The front axle of a small field machine swings about a fore-and-aft pin under the frame. This part holds the pin's front end. Sizes are from the pin's axis.

- Two frame rails have flat inner faces 220 mm to each side, from 55 to 175 mm up. The deck lies at 175 mm.
- The pin is 29.95 mm across. Its head, 41 mm across flats, lies on the outside of this part. A partner 145 mm behind takes the threaded end, and both must line up after welding.
- The axle swings 10° each way. A rail on it passes below, its top 55 mm under the axis when level.
- Two 12 mm hoses and a 6 mm lead pass through near the middle, about 95 to 115 mm up.
- Load: 11 kN upward at a bump.
- Outdoors, in mud; 25 a year.

The part must bridge 440 mm between the rails and carry a pin below them, so a flat plate does the whole job. It is laser-cut from 20 mm S355, welded to both rails and powder coated.

The bore is reamed to 30 mm H7 after welding, in line with the partner, because welding would pull a finished bore out of line. Bearing pressure is 11,000 / (30 x 20) = 18 MPa.

An 80 mm window, centred 115 mm up, passes the hoses and lead. The 60 mm of plate between window and bore would carry the bending alone: 11 kN x 440 mm / 4 over 12 cm³ is about 100 MPa.

The lower edge tapers to 38 mm below the axis, which clears the swinging rail at 10°. Outline and window edges are broken by 0.3 mm for hands and hoses.

CAD program (build123d, mm):

```python
"""Front swing plate."""

import math
from build123d import *

EDGE_BREAK = 0.3  # brushed on the cut edges that hands meet, where the piece is too large for the tumbler
TYRE_R = 380
HOSE_HOLE = 80
HOSE_HOLE_Z = 580
RAIL = (60, 120, 4)
RAIL_X = 250
DECK_Z = 640
BEAM = (120, 100, 8)
BLOCK = (70, 80, 140)
KINGPIN_D = 30
SWING_Z = TYRE_R + BEAM[1] / 2 + BLOCK[0] / 2
LUG_T = 20
DRAIN_HOLE = 50


def profile(points, plane=Plane.XY):
    """A sketch of a closed outline; a third number rounds that corner."""
    corners = []
    for before, here, after in zip(points[-1:] + points[:-1], points, points[1:] + points[:1]):
        corner, radius = Vector(*here[:2]), here[2] if len(here) > 2 else 0
        if radius:
            a, b = ((Vector(*other[:2]) - corner).normalized() for other in (before, after))
            half = math.radians(a.get_angle(b)) / 2
            back, crown = radius / math.tan(half), radius / math.sin(half) - radius
            corners.append((corner + a * back, corner + (a + b).normalized() * crown, corner + b * back))
        else:
            corners.append((corner,))
    with BuildSketch(plane) as sketch:
        with BuildLine():
            for this, following in zip(corners, corners[1:] + corners[:1]):
                if len(this) == 3:
                    ThreePointArc(*this)
                if (this[-1] - following[0]).length > 1e-6:
                    Line(this[-1], following[0])
        make_face()
    return sketch.sketch


def mirrored(points):
    """A symmetric outline from its right half."""
    return points + [(-p[0], *p[1:]) for p in points[::-1] if p[0]]


def slab(sketch, thickness, mode=Mode.ADD):
    """Extrudes a sketch equally to both sides."""
    extrude(sketch, thickness / 2, both=True, mode=mode)


def holes(spots, diameter, plane=Plane.XY, depth=None):
    """Holes at spots of a plane: right through, or to a depth below it."""
    with Locations(plane), Locations(*[(*spot, -depth / 2 if depth else 0) for spot in spots]):
        Cylinder(diameter / 2, depth or 6000, mode=Mode.SUBTRACT)


def break_edges(sheet, thickness, size):
    """Chamfers a sheet's outline and cut-outs on both faces; the holes for screws and pilots stay square. Size 0 leaves the piece as the laser cuts it."""
    if size:
        normals = {}
        for face in sheet.faces():
            for edge in face.edges():
                normals.setdefault(edge, []).append(face.normal_at(edge @ 0.5))
        square = [edge for edge, pair in normals.items() if abs(pair[0].dot(pair[-1])) < 0.1 and abs(edge.length - thickness) > 0.001]
        chamfer([edge for edge in square if not edge.is_closed or 2 * edge.radius > DRAIN_HOLE - 1], size)


edge = EDGE_BREAK
bore = KINGPIN_D
edge = edge

with BuildPart() as plate:
    half, top = RAIL_X - RAIL[0] / 2, DECK_Z - SWING_Z
    slab(profile(mirrored([(35, -38, 30), (half, top - RAIL[1]), (half, top)]), Plane.XZ), LUG_T)
    holes([(0, 0)], bore, Plane.XZ)
    holes([(0, HOSE_HOLE_Z - SWING_Z)], HOSE_HOLE, Plane.XZ)
    break_edges(plate, LUG_T, edge)

result = plate.part
```
